Two of these under the nose of a robot vacuum take its charging current from a dock.
- Current: 1 A at 20 V.
- The dock's sprung pin presses upward and lands anywhere within 5 mm of the pad's centre in both directions. It slides on at every docking.
- The pad mounts on a plastic floor 2.8 mm thick. The floor has two slots, each 1 mm along x and 5.3 mm along y, centred at x ±7.5 from the pad's centre.
- A wire is soldered on inside the floor.
- It may stand at most 0.6 mm below the floor's underside, and sills must not catch it.
- Damp-mopped floors; the contact face must not tarnish.
- It has to be fitted without screws. Yearly need: 100,000.

A strip of C260 brass, 0.4 mm thick, does the whole job: contact face, fixing and solder tag. It is stamped and bent in a progressive die, then nickel plated against tarnish.

The face is 13.4 x 14 mm, so a pin 5 mm off centre both ways still lands on flat metal. It lies on the floor's underside, so the pin's push goes into the plastic and not into the tabs. It stands only 0.4 mm proud, and its corners are rounded by 1.5 mm.

Two tabs, 5 mm wide, pass up through the slots and are folded outward by 3 mm over the inside of the floor. That holds the pad without screws, and either fold takes the wire. At 1 A a tab carries 1 / (5 × 0.4) = 0.5 A/mm², so it stays cool. The face stops short of the bends, so they form only across the narrow tabs and the face stays flat.

The part in CadQuery (millimetres):

```python
"""Charging pad. A contact whose two tabs pass through the floor and are folded over."""

import math
import cadquery as cq

SHELL = 2.8
PAD = (16, 14)
PAD_FACE = 13.4
PAD_CORNER = 1.5
PAD_T = 0.4
PAD_TAB = 5
PAD_FOLD = 3
PAD_BEND = 0.4
PAD_LEG = SHELL + PAD_T + PAD_FOLD - (2 - math.pi / 2) * (PAD_BEND + PAD_T / 2)  # a tab before it is folded over
folded = True

x, top = PAD[0] / 2, SHELL + PAD_T
tab = [(x, SHELL), (x + PAD_FOLD, SHELL), (x + PAD_FOLD, top), (x - PAD_T, top)] if folded else [(x, PAD_LEG), (x - PAD_T, PAD_LEG)]
right = [(x, -PAD_T), *tab, (x - PAD_T, 0)]


def corner(*points):
    return lambda e: any(abs(abs(e.Center().x) - u) + abs(e.Center().z - v) < 0.01 for u, v in points)


section = (
    cq.Workplane("XZ")
    .polyline(right + [(-u, v) for u, v in reversed(right)])
    .close()
    .extrude(PAD_TAB / 2, both=True)
)
section = section.edges("|Y").filter(corner((x - PAD_T, 0), (x, SHELL))).fillet(PAD_BEND)
section = section.edges("|Y").filter(corner((x, -PAD_T), (x - PAD_T, top))).fillet(PAD_BEND + PAD_T)

pad = (
    cq.Workplane("XY")
    .rect(PAD_FACE, PAD[1])
    .extrude(-PAD_T)
    .edges("|Z")
    .fillet(PAD_CORNER)
    .union(section)
)

result = pad
```
